The arm carries a sweeper's side brush with its motor and swings to lift it. One design should serve both sides of the machine, 200 a year in all.

The datum is the pivot axis, with the arm level.

- Pivot: a 20 mm pin in two bought flanged bushes, 23 outside, with flanges 1.5 thick. Over the flanges the width is 95.
- Brush motor: upright, 323 ahead, 72 across, its face 29 below the axis. It has a 36 mm pilot and four M5 threads on a 56 circle at 45°.
- Lifting actuator: its lugs, 28 wide overall, stand on the arm with their pin 113 ahead and 3 above. The pin has a 10 mm head and an M5 nut, and is fitted from the side.
- Motor hood: its front wall comes down 388.5 ahead, with two M5 screws on the centre line, 9 below and 13 above the axis.
- A stop screw meets the underside about 105 ahead.

A post may push the brush sideways with 1.6 kN. Wet, gritty surroundings.

The sideways knock decides the shape: 1.6 kN × 323 mm = 517 Nm at the pivot. An upward-open channel in 4 mm S235, 92 wide and 58 high, takes it well. Even at the bush holes, the weakest section, it sees about 32 MPa in bending.

I laser-cut and bend it, ream the 23 holes so that the bushes press in true, and powder coat it once the lugs are welded on, with the 23 holes plugged so that they stay bare.

The 92 width plus two flanges makes the 95 asked for. Inside, 84 leaves 6 on each side of the motor. The flat floor, with its top 29 below the axis, carries motor and lugs, and its underside lands on the stop screw.

A 60 wide lip turns up at the front for the motor hood, with two 7 mm holes for rivet nuts. A 16 hole in each side lets the actuator's pin and nut through. Everything is symmetrical, so one arm fits left and right.

CAD program (CadQuery, mm):

```python
"""Side arm. The pivot axis runs along x at y = -195, z = 33; the brush end points to -y, and z = 0 is the underside.
ARM_PIVOT, ARM_EYE and BOX_SCREWS give heights above the road, where the underside is at ARM_Z."""

import cadquery as cq

THIN = 1.5
FRONT_Y = -585
CLEAR = {3: 3.4, 4: 4.5, 5: 5.5, 6: 6.6, 8: 9, 10: 11}
RIVET_NUT_HOLE = 7
BRUSH_Y = -518
ARM_PIVOT, ARM_W, ARM_Z, ARM_H, ARM_T = (-195, 222), 92, 189, 58, 4
BOX_SCREWS, BRUSH_MOTOR_PCD = ((0, ARM_Z + 24), (0, ARM_Z + 46)), 56
ARM_LUG_H = 32
ARM_EYE = (-308, ARM_Z + ARM_T + ARM_LUG_H)
BUSH_D = 23

BEND_R = 2.25 * ARM_T  # outside radius; the inside radius is 1.25 t
front = FRONT_Y + THIN
nose, tail = front + BEND_R, ARM_PIVOT[0] + 24
side = ARM_W / 2

# channel: floor and two side walls
channel = (
    cq.Workplane("XZ", origin=(0, tail, 0))
    .moveTo(-side, ARM_H)
    .lineTo(-side, BEND_R)
    .tangentArcPoint((-side + BEND_R, 0), relative=False)
    .lineTo(side - BEND_R, 0)
    .tangentArcPoint((side, BEND_R), relative=False)
    .lineTo(side, ARM_H)
    .lineTo(side - ARM_T, ARM_H)
    .lineTo(side - ARM_T, BEND_R)
    .tangentArcPoint((side - BEND_R, ARM_T), relative=False)
    .lineTo(-side + BEND_R, ARM_T)
    .tangentArcPoint((-side + ARM_T, BEND_R), relative=False)
    .lineTo(-side + ARM_T, ARM_H)
    .close()
    .extrude(tail - nose - ARM_T)
)

# front flange, bent up from the floor
flange = (
    cq.Workplane("YZ")
    .moveTo(front, ARM_H)
    .lineTo(front, BEND_R)
    .tangentArcPoint((nose, 0), relative=False)
    .lineTo(nose + 2 * ARM_T, 0)
    .lineTo(nose + 2 * ARM_T, ARM_T)
    .lineTo(nose, ARM_T)
    .tangentArcPoint((front + ARM_T, BEND_R), relative=False)
    .lineTo(front + ARM_T, ARM_H)
    .close()
    .extrude(30, both=True)
)

pivot_hole = (
    cq.Workplane("YZ")
    .moveTo(ARM_PIVOT[0], ARM_PIVOT[1] - ARM_Z)
    .circle(BUSH_D / 2)
    .extrude(ARM_W, both=True)
)
# reaches the actuator's pin and its nut
eye_hole = (
    cq.Workplane("YZ")
    .moveTo(ARM_EYE[0], ARM_EYE[1] - ARM_Z)
    .circle(16 / 2)
    .extrude(ARM_W, both=True)
)
brush_holes = (
    cq.Workplane("XY", origin=(0, BRUSH_Y, 0))
    .circle(36.3 / 2)
    .polarArray(BRUSH_MOTOR_PCD / 2, 45, 360, 4)
    .circle(CLEAR[5] / 2)
    .extrude(ARM_H, both=True)
)
box_holes = (
    cq.Workplane("XZ", origin=(0, FRONT_Y, 0))
    .pushPoints([(x, z - ARM_Z) for x, z in BOX_SCREWS])
    .circle(RIVET_NUT_HOLE / 2)
    .extrude(-10)
)

arm = channel.union(flange).cut(pivot_hole).cut(eye_hole).cut(brush_holes).cut(box_holes)

result = arm
```
